- Takes the drive from a servo's motor pinion and passes it to the second gear. It turns at about 2,100 rpm, with 0.013 N m at stall.
- Datum: a fixed 1.5 mm pin and the gear's underside, z = 0; mm.
- Motor pinion: 9 teeth, module 0.3, 3.5 across, at 9.15, up to z = 1.5. Reduction 5.89:1.
- Second gear, above on the motor's axis: 44 teeth, module 0.35, 15.5 across, z = 1.2 to 2.9. Reduction 4.89:1.
- On the far side a bearing support stands 8.2 from the pin, and an output wheel comes within 2.67 of it from z = 1.5 up.
- Another gear rests above, at z = 3.15.
- The gear is slid in sideways, and its pin is then pushed down through it.
- Greased; -20 to 60 °C.
- 50,000 a year.

Only 1.2 mm of height is free under the second gear, so the wheel is a thin disc: 53 teeth of module 0.3, 16 mm across and 0.9 mm thick. The load allows it, as 0.013 / 0.008 is 1.6 N on a tooth. The disc clears the bearing support by about 0.2 mm.

The pinion above it has 9 teeth of module 0.35 and is 4.1 mm across, so it passes beside the output wheel. About 0.5 mm of wall is left between its roots and the 1.53 mm bore. At 8 N I estimate 24 MPa in its roots.

The bore runs the full 3.1 mm, which steadies the thin disc on the pin. It is countersunk at both ends, and the upper countersink guides the pin as it comes down.

The pinion grows straight out of the disc, where a hob would have no run-out, so the gear is moulded in acetal. Three gates in the web's underside fill the disc evenly; their dimples leave 0.6 mm of web.

The model, in CadQuery:

```python
"""First gear."""

from math import acos, cos, degrees, pi, radians, sin, tan
import cadquery as cq

PRESSURE_ANGLE = 20
IDLER_CENTRES, OUTPUT_CENTRES = 9.15, 11.25  # each within 0.03
STAGES = [  # module, teeth of pinion and wheel, centres, the pinion's profile shift and the wheel's addendum in modules, backlash
    (0.3, 9, 53, IDLER_CENTRES, 0.35, 0.1, 0.07),  # at stall: 1.6 N on a tooth, 13 MPa in the pinion's root and 20 in the wheel's
    (0.35, 9, 44, IDLER_CENTRES, 0.3, 0.2, 0.07),  # 8 N, 24 and 38 MPa
    (0.5, 8, 28, IDLER_CENTRES, 0.3, 0.9, 0.05),  # 28 N, 34 and 37 MPa
    (0.6, 10, 27, OUTPUT_CENTRES, 0.45, 0.8, 0.07),  # 60 N, 40 MPa, and 57 in the glass-filled output wheel
]
TIP_ROOM, TOOTH_LEAD_IN = 0.12, 0.3  # under each tooth's tip; on the ends that slide into mesh
GEAR_BORE = 1.53
PIN_LEAD_IN = 0.15
GEAR1_FACE = 0.9
GEAR1_HEIGHT = 3.1
GATES, DIMPLE_D, DIMPLE = 3, 1.3, 0.3  # each gear is fed by a ring of pin gates, whose scars lie in dimples
GEAR1_GATE_R = 2.8


def polar(radius, angle):
    return radius * cos(radians(angle)), radius * sin(radians(angle))


def involute(angle):
    return tan(angle) - angle


def gear_outline(module, teeth, thickness, tip_r, root_r, tooth_at):
    """Involute teeth with round roots; one tooth points along the angle tooth_at."""
    pitch_r = module * teeth / 2
    base_r = pitch_r * cos(radians(PRESSURE_ANGLE))
    foot_r = max(base_r, root_r + 0.4 * module)
    half = lambda r: degrees(thickness / 2 / pitch_r + involute(radians(PRESSURE_ANGLE)) - involute(acos(min(base_r / r, 1))))
    radii = [foot_r + (tip_r - foot_r) * share for share in (0, 0.15, 0.4, 0.7, 1)]
    step = 360 / teeth
    outline = cq.Workplane("XY").moveTo(*polar(foot_r, tooth_at - half(foot_r)))
    for middle in (tooth_at + k * step for k in range(teeth)):
        rising = [polar(r, middle - half(r)) for r in radii]
        falling = [polar(r, middle + half(r)) for r in reversed(radii)]
        outline = (
            outline.spline(rising[1:], includeCurrent=True)
            .lineTo(*falling[0])
            .spline(falling[1:], includeCurrent=True)
            .threePointArc(polar(root_r, middle + step / 2), polar(foot_r, middle + step - half(foot_r)))
        )
    return outline.close()


def tip_radius(stage, wheel=True):
    module, pinion_teeth, wheel_teeth, _, shift, addendum, _ = STAGES[stage]
    return module * (wheel_teeth / 2 + addendum if wheel else pinion_teeth / 2 + 1 + shift)


def pinion_thickness(stage):
    module, _, _, _, shift, _, _ = STAGES[stage]
    return module * (pi / 2 + 2 * shift * tan(radians(PRESSURE_ANGLE)))


def pinion_outline(stage, toward, tip_room=TIP_ROOM):
    """The stage's pinion, with a tooth toward its wheel."""
    module, teeth, _, centres, *_ = STAGES[stage]
    return gear_outline(module, teeth, pinion_thickness(stage), tip_radius(stage, wheel=False), centres - tip_radius(stage) - tip_room, toward)


def wheel_outline(stage, toward):
    """The stage's wheel, with a gap toward its pinion. Its teeth fill what the pinion leaves at the working pressure angle, less the backlash."""
    module, pinion_teeth, teeth, centres, _, _, backlash = STAGES[stage]
    pitch_ds, angle = module * (pinion_teeth + teeth), radians(PRESSURE_ANGLE)
    working = acos(pitch_ds / 2 * cos(angle) / centres)
    thickness = pi * module - pinion_thickness(stage) + pitch_ds * (involute(working) - involute(angle)) - backlash
    return gear_outline(module, teeth, thickness, tip_radius(stage), centres - tip_radius(stage, wheel=False) - TIP_ROOM, toward + 180 / teeth)


def edge_ring(radius, z, size):
    """What a chamfer takes off an outer edge at that radius and height; a negative size chamfers a lower end."""
    return (
        cq.Workplane("XZ")
        .polyline([(radius - abs(size), z), (radius + abs(size), z), (radius + abs(size), z - 2 * size)])
        .close()
        .revolve(360, (0, 0, 0), (0, 1, 0))
    )


def gate_dimples(radius):
    return cq.Workplane("XY").polarArray(radius, 0, 360, GATES).circle(DIMPLE_D / 2).extrude(DIMPLE, both=True)


gear = (
    pinion_outline(1, -90)
    .extrude(GEAR1_HEIGHT)
    .cut(edge_ring(tip_radius(1, wheel=False), GEAR1_HEIGHT, TOOTH_LEAD_IN))
    .union(wheel_outline(0, -90).extrude(GEAR1_FACE))
)

# The running bore, countersunk at its lower end.
gear = gear.faces("<Z").workplane(origin=(0, 0, 0)).cskHole(GEAR_BORE, GEAR_BORE + 2 * 0.2, 90)
gear = (
    gear.faces(">Z")
    .workplane(origin=(0, 0, GEAR1_HEIGHT))  # its pin comes from above
    .cskHole(GEAR_BORE, GEAR_BORE + 2 * PIN_LEAD_IN, 90)
)

result = gear.cut(gate_dimples(GEAR1_GATE_R))
```
